- Turns a motor screw's rotation into the pull that bends one finger of a powered hand.
- Datum: knuckle axis, y toward the back of the hand, z up; mm.
- Screw: No. 6-32 UNC, stainless, along z at y 2; it ends at z −7.3.
- Guide: greased aluminium channel 6.5 wide, with its floor at y −5.4 and end wall at z −25.8; a stainless plate closes it at y 7. The channel ends at z −9.4, the plate at z −7.3.
- Link to pull: 2.66 thick, end radius 2.2, on a 2 mm hardened dowel 6 long, across at y −3. It tilts up to 25° toward −y.
- The dowel travels from z −7.7 (open) to z −17.6 (fist). The end wall must stop the motion just beyond the fist.
- Force along the screw: 270 N rated, 360 N peak, about 850 N once in a blow.
- 800 a year.

The piece slides on aluminium, a stainless plate and a stainless screw under 270 N, so it is phosphor bronze. Thread and sliding faces are milled in one set-up, which keeps the screw parallel to the guide.

The link pulls 5 mm beside the screw and tries to tip the nut. In the fist, a length of 10.7 mm turns that moment into about 270 x 5 / 10.7 = 126 N at the ends of the sliding faces, instead of bending the screw. It also gives 13 turns of thread, at roughly 5 MPa.

With the finger open, the nut stands 2.3 mm beyond the ends of screw and plate, and 8.4 mm are left: 10 turns, at roughly 6.5 MPa. The tilted link then also pulls toward −y with 111 N, 0.37 mm below the plate's end, so the nut's lower end presses on the channel's floor with about (270 x 5 + 111 x 0.37) / 8.4 = 166 N.

The body is 6.42 x 12.32 mm, 0.04 mm clear at each face. It reaches 8 mm below the dowel, so in the fist 0.17 mm is left before the end wall, which then acts as the stop.

A slot 2.9 mm wide takes the link, with its floor 0.3 mm behind the link's end. The dowel is pressed into a reamed 1.98 mm hole.

The part in build123d (millimetres):

```python
"""Nut. z = 0 is the height of its pin."""

from build123d import *

PRESS = 0.02  # interference of a pin
LINK_PIN = 2
FORK_BACK = 7
CHANNEL_W = 6.5
CHANNEL_FLOOR = -5.4
SCREW_Y = 2
SCREW_D = 3.505
NUT_L, NUT_TOP, NUT_PIN_Y, NUT_SLOT, NUT_PLAY = 10.7, 2.7, -3, 2.9, 0.04
DRIVE_LINK_R = 2.2
FROM_Y = (Align.CENTER, Align.MIN)
FAR = 120
CUT = Mode.SUBTRACT


def rod(d, start, way, length):
    return Solid.make_cylinder(d / 2, length, Plane(start, z_dir=way))


NUT_W, NUT_FRONT, NUT_BACK, NUT_SLOT_FLOOR = CHANNEL_W - 2 * NUT_PLAY, CHANNEL_FLOOR + NUT_PLAY, FORK_BACK - NUT_PLAY, NUT_PIN_Y + DRIVE_LINK_R + 0.3

with BuildPart() as part:
    with BuildSketch(Plane.XY.offset(NUT_TOP)):
        with Locations((0, NUT_FRONT)):
            Rectangle(NUT_W, NUT_BACK - NUT_FRONT, align=FROM_Y)
            Rectangle(NUT_SLOT, NUT_SLOT_FLOOR - NUT_FRONT, align=FROM_Y, mode=CUT)
        with Locations((0, SCREW_Y)):
            Circle(SCREW_D / 2, mode=CUT)
    extrude(amount=-NUT_L)
    add(rod(LINK_PIN - PRESS, (-NUT_W, NUT_PIN_Y, 0), (1, 0, 0), FAR), mode=CUT)

result = part.part
```
